- Task: spread the light of an LED strip into one even band across a fume hood's control unit, so that people across the room notice when it pulses.
- Pocket in the ABS fascia: 787 mm long and 19 mm high at its floor, 12 mm deep, closed at both ends. The long edges of the floor have a 1.5 mm radius. The pocket widens slightly toward the front.
- In front of the pocket the recess runs out to both sides, so the band's face should end level with the pocket's mouth.
- LED strip: 770 × 10 × 2 mm, 3 W, stuck along the middle of the floor. Its lead leaves through the floor.
- Only the floor beside the strip is free for holding the band.
- No load but its own weight and wiping.
- Fitted at about 20 °C, used from 15 to 40 °C.
- 2,000 pieces a year.

The section is the same from end to end, so the band is an opal polycarbonate extrusion sawn to 786 mm. The pocket closes its ends.

It is a channel with 1.5 mm walls, 18.8 mm high, which leaves 0.1 mm a side at the pocket's floor. At 12 mm deep its face is level with the pocket's mouth. The inside of that face stands 8.5 mm in front of the LEDs, and this distance helps their separate points of light run together.

At the back both walls turn in as feet, which are glued to the floor. The slit between them is 10.8 mm, so the 10 mm strip lies there with 0.4 mm a side. The outside corners have a 3 mm radius. Square ones would ride up on the 1.5 mm radius along the pocket's floor and hold the feet off the glue.

From 20 to 40 °C the band grows by 786 × 65e-6 × 20 = 1.0 mm. The ABS pocket grows as well, so 1 mm of end play is enough.

The model, in build123d:

```python
"""Light band, lying on its feet: z = 0 is the pocket's floor, z points to the front and y up. The GROOVE and BAND_Y places are the control unit's, with y to the rear and z up."""

from build123d import *

STEEL = 1.5
GROOVE_Y = -126
GROOVE_Z = (156, 175)
BAND_Y = -138
BAND_L = 786
BAND_WALL = 1.5
BAND_FOOT = 4


def beside(points, t):
    """The polyline that runs t to the left of the given one."""
    points = [Vector(p) for p in points]
    normals = [(b - a).normalized().rotate(Axis.Z, 90) for a, b in zip(points, points[1:])]
    return [p + (a + b) * (t / (1 + a.dot(b))) for p, a, b in zip(points, normals[:1] + normals, normals + normals[-1:])]


def folded(points, t=STEEL):
    """The section of bent sheet that lies to the left of the points."""
    back = beside(points, t)
    with BuildSketch() as section:
        Polygon(*points, *back[::-1], align=None)
        for a, b, c, behind in zip(points, points[1:], points[2:], back[1:]):
            outer, inner = (b, behind) if (Vector(b) - a).cross(Vector(c) - b).Z > 0 else (behind, b)
            fillet(section.vertices().sort_by_distance(outer)[0], 2 * t)
            fillet(section.vertices().sort_by_distance(inner)[0], t)
    return section.sketch


def band_section():
    """Its feet turn in, clear of the groove's round corners, and are glued to the floor beside the LED strip."""
    half, depth = (GROOVE_Z[1] - GROOVE_Z[0]) / 2 - 0.1, GROOVE_Y - BAND_Y
    return folded([(half - BAND_FOOT, 0), (half, 0), (half, depth), (-half, depth), (-half, 0), (BAND_FOOT - half, 0)], BAND_WALL)


with BuildPart() as band:
    with BuildSketch(Plane.YZ):
        add(band_section())
    extrude(amount=BAND_L / 2, both=True)

result = band.part
```
